Along the bottom of a cabinet's left door runs a border that covers the gap to the carcass floor and carries the magnetic catch's strike. The door board is 488.5 mm wide and 22 thick; from the middle of its lower edge and its inner face, the floor lies 14 mm below, with its 19 mm front edge 11 mm in front of the inner face. The board's groove is 6.2 wide and 4.5 deep, centred 13 mm from the inner face. The strike, 52 × 14 mm, sits on the inner face, centred 225.25 mm towards the door's free edge and 5 mm below the board; its two 3 mm screws are 35 mm apart and reach 14 mm into the wood. Each opening pulls on it with 30 N. Borders on the upright edges meet this one at the corners, and 200 are wanted a year.

The strike's screws land close to a corner joint, so the wood there must not split. I use solid oak and drill 2.1 mm pilots, 16 deep in the 22 mm thickness. The outer pilot's centre is 4.6 mm from the mitre face; without a pilot, a screw that close could wedge the joint open. At 30 N for two screws the pull itself is small.

The section has 12 mm beside the board, which puts both screws in solid oak, 7 mm from the rebate. In front of that, a lip 10 mm thick reaches 10 mm further down. It covers 8 mm of the floor's front edge with a 1 mm gap, so dust meets a step.

A 6 × 4 mm tongue lines the strip up with the board. The lip's outer corner is rounded to 2 mm, and both ends are mitred.

The model, in OpenSCAD:

```openscad
/*
Left strike lipping.

The origin is on the door's inner face, 12 mm below the middle of the board's lower edge;
x points to the door's free edge, y down and z into the cabinet.
*/

$fn = 96;

LEFT = -1;
EASE = 1;  // broken edges
WIDTH = 1090;
HEIGHT = 1270;
BASE_H = 372;
PANEL = 19;
TONGUE_T = 6;
TONGUE_L = 4;
INNER_H = HEIGHT - BASE_H - 2 * PANEL;
MID_Z = (BASE_H + HEIGHT) / 2;
BAY = (WIDTH - 3 * PANEL) / 2;
BAY_X = (BAY + PANEL) / 2;
PILOT = 2.1;
FACE_PILOT = 16;
DOOR_T = 22;
SLAB_T = 12;
LIP = 10;
DOOR_R = 2;
SLAB_GAP = 2;
SLAB_W = BAY - 2 * SLAB_GAP;
SLAB_H = INNER_H - 2 * SLAB_GAP;
DOOR_LIPPING = 12;  // how far the oak reaches into the slab
TONGUE_AT = 13;  // its tongue's middle under the inner face
CATCH_X = 42.5;
STRIKE_Z = 400;
STRIKE_SCREWS = [-17.5, 17.5];  // set in to clear the mitre of the door's lippings
EPS = 0.01;

function strike_holes(hand) =
    [for (x = STRIKE_SCREWS) [hand * (BAY_X - CATCH_X) + x, STRIKE_Z - MID_Z]];

// Door points seen from the middle of the slab's bottom edge, with y pointing outward.
function on_bottom_edge(points) =
    [for (p = points) [-p[0], -p[1] - SLAB_H / 2]];

module door_lipping_section() {
    polygon(concat(
        [[-DOOR_LIPPING, -DOOR_T]],
        [for (a = [-90 : 360 / $fn : 0])
            [LIP - DOOR_R + DOOR_R * cos(a), -DOOR_T + DOOR_R + DOOR_R * sin(a)]],
        [
            [LIP, -SLAB_T],
            [0, -SLAB_T],
            [0, -EASE],
            [-EASE, 0],
            [-DOOR_LIPPING, 0],
            [-DOOR_LIPPING, -TONGUE_AT + TONGUE_T / 2],
            [-DOOR_LIPPING - TONGUE_L, -TONGUE_AT + TONGUE_T / 2],
            [-DOOR_LIPPING - TONGUE_L, -TONGUE_AT - TONGUE_T / 2],
            [-DOOR_LIPPING, -TONGUE_AT - TONGUE_T / 2]
        ]
    ));
}

hand = LEFT;
length = SLAB_W;
pilots = on_bottom_edge(strike_holes(hand));

// the lipping's plan, mitred at both ends
reach = 2 * DOOR_LIPPING;
module mitred() {
    translate([0, 0, -DOOR_T - 1])
        linear_extrude(height = DOOR_T + 2)
            polygon([
                [-length / 2 + reach, -reach],
                [length / 2 - reach, -reach],
                [length / 2 + reach, reach],
                [-length / 2 - reach, reach]
            ]);
}

module lipping() {
    intersection() {
        rotate([90, 0, 90])
            linear_extrude(height = 2 * length, center = true)
                door_lipping_section();
        mitred();
    }
}

difference() {
    lipping();
    for (p = pilots)
        translate([p[0], p[1], -FACE_PILOT])
            cylinder(d = PILOT, h = FACE_PILOT + EPS);
}
```
